When a laden drone lands hard, its leaning legs want to slide apart. This part ties the two rear legs together near the skids.

Positions are from the machine's middle, along a level line across it:
- leg axes at 313.15 mm each side; the legs are 20 mm round and lean inward at the top by 17.5 degrees;
- a split clamp on each leg grips a 20 mm round bar from 273.15 mm outward;
- an M4 bolt crosses each clamp at 284.15 mm, level and fore-and-aft.

Twice the laden weight on one skid pulls or pushes it with 260 N. It meets mud, stubble and spray, and a bent one should be cheap to replace. One per machine, 1,000 a year.

The clamps set the outside at 20 mm; what is left to choose is stock, wall and ends. A straight length of 6061-T6 tube is the cheapest thing to replace after a bad landing, and anodising stands the spray.

With a 1.2 mm wall the section is 71 mm2, so 260 N stresses it with under 4 MPa. The bolt holes matter more: 260 N over two walls of 1.2 mm and a 4 mm bolt is 27 MPa, still low. In compression it would buckle only at several kilonewtons.

The length is 594.3 mm, cut square. Each end then stops 16 mm short of the leg's axis. As the leg leans, its surface comes out to 13.6 mm at the tube's edge, so about 2 mm stays free and no mitre is needed. The 4.5 mm cross holes sit 13 mm from the ends and are drilled in a jig so that both bolts line up.

CAD program (CadQuery, mm):

```python
"""Cross brace. It lies along z with one end on z = 0, so the machine's middle is at z = 297.15; x runs fore and aft."""

import math
import cadquery as cq

M4_HOLE = 4.5
TRACK = 666
LEAN = 17.5
LEG_D = 20
LEG_WALL = 1.2
BRACE_AT = 66
BRACE_STEM = (16, 29, 40)


def sin(angle):
    return math.sin(math.radians(angle))


BRACE_L = TRACK - 2 * (BRACE_AT * sin(LEAN) + BRACE_STEM[0])
BRACE_HOLES = [(z, M4_HOLE) for z in (BRACE_STEM[1] - BRACE_STEM[0], BRACE_L - BRACE_STEM[1] + BRACE_STEM[0])]
d = LEG_D
wall = LEG_WALL
length = BRACE_L
along_x = BRACE_HOLES

piece = cq.Workplane("XY").circle(d / 2).circle(d / 2 - wall).extrude(length)
for z, hole in along_x:
    piece = piece.cut(cq.Workplane("YZ").center(0, z).circle(hole / 2).extrude(d, both=True))

result = piece
```
